A robotic mower of 10.5 kg drives and steers on two plastic wheels, and they need something that grips a lawn.

- Wheel rim: polypropylene, 30 mm wide, 213.2 mm across at its inner face and 214.4 at the outer end.
- Axle height: 120 mm above the ground.
- A wheel cover, 211 mm across, closes the outer end from 30 to 32.5 mm outside the inner face. Its edge and the rim's end shouldn't show.
- The mower's body comes within about 124 mm of the axle.
- 38 N rests on each wheel. The motor can push with 9 Nm, forward or back.
- Climbs 20 degrees on dry grass, which takes a grip of 0.6.
- Turns on the spot often, so it must not creep or peel off the rim.
- Sun, wet and soil all season; 60,000 a year.

Grip on grass comes from points that press into the turf, and staying on the rim comes from a bond. I injection mould a TPE grade that bonds to polypropylene straight over the finished wheel, so there is no glue and nothing to stretch on.

A band about 4 mm thick and 32 wide carries 22 spikes out to a radius of 120. They stand in two rows of eleven, staggered, and each starts at the tread's middle and runs toward one edge. The mould can then part on the middle plane, and both rows draw freely.

A spike is about 10 mm wide at the root and 5 at the tip. If one alone takes the motor's 9 Nm, it feels 75 N at its tip, 9 mm above the band. That bends its root with under 3 MPa: it yields and comes back.

At the outer end a lip turns in over the rim to a radius of 105.9. It hides the rim's end and leaves 0.4 mm round the cover. If it stopped level with the band, 32 mm from the inner face, 0.5 mm of the cover's edge would show. So the lip's end slopes up from there to 32.5, flush with the cover.

The part in build123d (millimetres):

```python
"""Tread."""

import math
from functools import cache
from build123d import *

TRIM_WALL = 2.5
WHEEL_R = 120
BAND_R = 111
RIM_R = 107
WHEEL_W = 32
SPIKES, SPIKE_ROOT, SPIKE_TIP, SPIKE_LEAN = 11, 10, 5, 4
COVER_R = 105.5
COVER_Z = 32.5


def outline(points, grow=0.0):
    """A closed face through (u, v) or (u, v, corner radius), larger all round by grow."""
    corners = [Vector(p[0], p[1]) for p in points]
    hand = math.copysign(1, sum(a.cross(b).Z for a, b in zip(corners, corners[1:] + corners[:1])))
    runs = []
    for k, corner in enumerate(corners):
        come, go = (corner - corners[k - 1]).normalized(), (corners[(k + 1) % len(corners)] - corner).normalized()
        turn = math.atan2(come.cross(go).Z, come.dot(go))
        out = (come + go).normalized().cross(Vector(0, 0, hand))
        corner += out * (grow / math.cos(turn / 2))
        radius = max(points[k][2] + grow * math.copysign(1, turn * hand), 0.3) if len(points[k]) > 2 else 0
        reach = radius * math.tan(abs(turn) / 2)
        crest = corner + (go - come).normalized() * (radius / math.cos(turn / 2) - radius) if reach > 1e-3 else None
        runs.append((corner - come * reach, crest, corner + go * reach) if crest is not None else (corner, None, corner))
    edges = []
    for (start, crest, end), following in zip(runs, runs[1:] + runs[:1]):
        edges += [Edge.make_three_point_arc(start, crest, end)] if crest is not None else []
        edges.append(Edge.make_line(end, following[0]))
    return Face(Wire(edges if hand > 0 else [e.reversed() for e in edges[::-1]]))


def profile(points):
    """A half section (radius, z) to revolve about z."""
    return Plane.XZ * outline(points)


def wheel_rim():
    """The wheel body's outside, on which the tread is moulded."""
    return [(0, 0), (RIM_R - 0.4, 0), (RIM_R + 0.2, COVER_Z - TRIM_WALL), (0, COVER_Z - TRIM_WALL)]


def spike(way):
    """One spike on the +x side, from the tread's middle toward one edge."""
    middle = WHEEL_W / 2
    ends = [Wire.make_polygon([(r, -width / 2, middle), (r, width / 2, middle), (r - 0.2, width / 2 - 0.25, middle + way * reach), (r - 0.2, 0.25 - width / 2, middle + way * reach)])
            for r, width, reach in ((BAND_R - 1, SPIKE_ROOT + 0.5, middle - 0.3), (WHEEL_R, SPIKE_TIP, middle - SPIKE_LEAN))]
    return Solid.make_loft(ends, ruled=True)


@cache
def make_tread():
    with BuildPart() as tread:
        # the band, and the lip, which rises to the cover's face
        revolve(profile([(RIM_R - 1, 0), (BAND_R - 0.8, 0), (BAND_R - 0.2, 0.6), (BAND_R + 0.3, WHEEL_W / 2), (BAND_R - 0.2, WHEEL_W - 0.6), (BAND_R - 0.8, WHEEL_W),
                         (COVER_R + 0.4, COVER_Z), (COVER_R + 0.5, WHEEL_W - 3)]), Axis.Z)
        add([spike(2 * (k % 2) - 1).rotate(Axis.Z, k * 180 / SPIKES) for k in range(2 * SPIKES)])
        revolve(profile(wheel_rim()), Axis.Z, mode=Mode.SUBTRACT)
    return tread.part


result = make_tread()
```
